A surge arrester's phase lead, 12 AWG with 3.3 mm² of strands, comes down from above and has to be joined to the top of a fuse strip without its current passing through the circuit board. Take the midpoint between two 2.2 mm holes, 5 mm apart, in the 1.6 mm thick board as datum: the 9 mm wide fuse end lies against the terminal's front, centred on the datum, from 28 to 35 mm above the board, the lead's axis is 5.5 mm to one side, and the case wall is about 4.8 mm behind. Surges reach 30 kA (11,000 A²s), standing current is 1 mA, the space is filled with sand, and 150,000 pieces are needed yearly.

The surge only crosses the top of this part, from lead to fuse, so the tall foot is a support and not a conductor. That allows brass. It conducts heat far less well than copper, which helps when lead and fuse are soldered at the top while the board's joints must stay solid.

The top is a blade 10 mm long, 7 high and 0.8 thick. Its 5.6 mm² warms by about 7 K in the surge. Its flat front takes the fuse's full width.

The blade's end curls backward through 300 degrees into a barrel of 2.1 mm bore, drawn as crimped, which holds the strands and reaches 3.3 mm behind the blade's middle, clear of the wall.

Below, a 9 mm wide foot, 28 mm high, stands on the board with two 1.6 mm pins, so the terminal cannot turn. It is all one strip thickness, stamped in a progressive die and tinned for soldering.

The model, in CadQuery:

```python
"""Line terminal.

The midpoint between the board holes is at x = -5.5, y = 0; z = 0 is the board's top.
The front, where the fuse lies, faces -Y.
"""

from math import degrees
import cadquery as cq

TAIL = 3
BLADE_T = 0.8
BLADE_H = 7
FOOT_X = 5.5
FOOT_W = 9
PIN_W = 1.6
PIN_PITCH = 5
LINE_FOOT_H = 28
BARREL_R = 1.05
BARREL_L = 7.6
feet = [FOOT_X]
foot_h = LINE_FOOT_H
barrel_r = BARREL_R

length, middle = feet[-1] + FOOT_W / 2, barrel_r + BLADE_T / 2
pins = [(-x + side * PIN_PITCH / 2, -TAIL / 2) for x in feet for side in (-1, 1)]

strip = (
    cq.Workplane("XZ")
    .moveTo(-length / 2, foot_h + BLADE_H / 2)
    .rect(length, BLADE_H)
    .extrude(BLADE_T / 2, both=True)
    .pushPoints([(-x, foot_h / 2) for x in feet])
    .rect(FOOT_W, foot_h)
    .extrude(BLADE_T / 2, both=True)
    .pushPoints(pins)
    .rect(PIN_W, TAIL)
    .extrude(BLADE_T / 2, both=True)
)

barrel = (
    cq.Workplane("YZ")
    .moveTo(0, foot_h + BLADE_H / 2)
    .rect(BLADE_T, BLADE_H)
    .revolve(degrees(BARREL_L / middle), (middle, 0, 0), (middle, 1, 0))
)

result = strip.union(barrel)
```
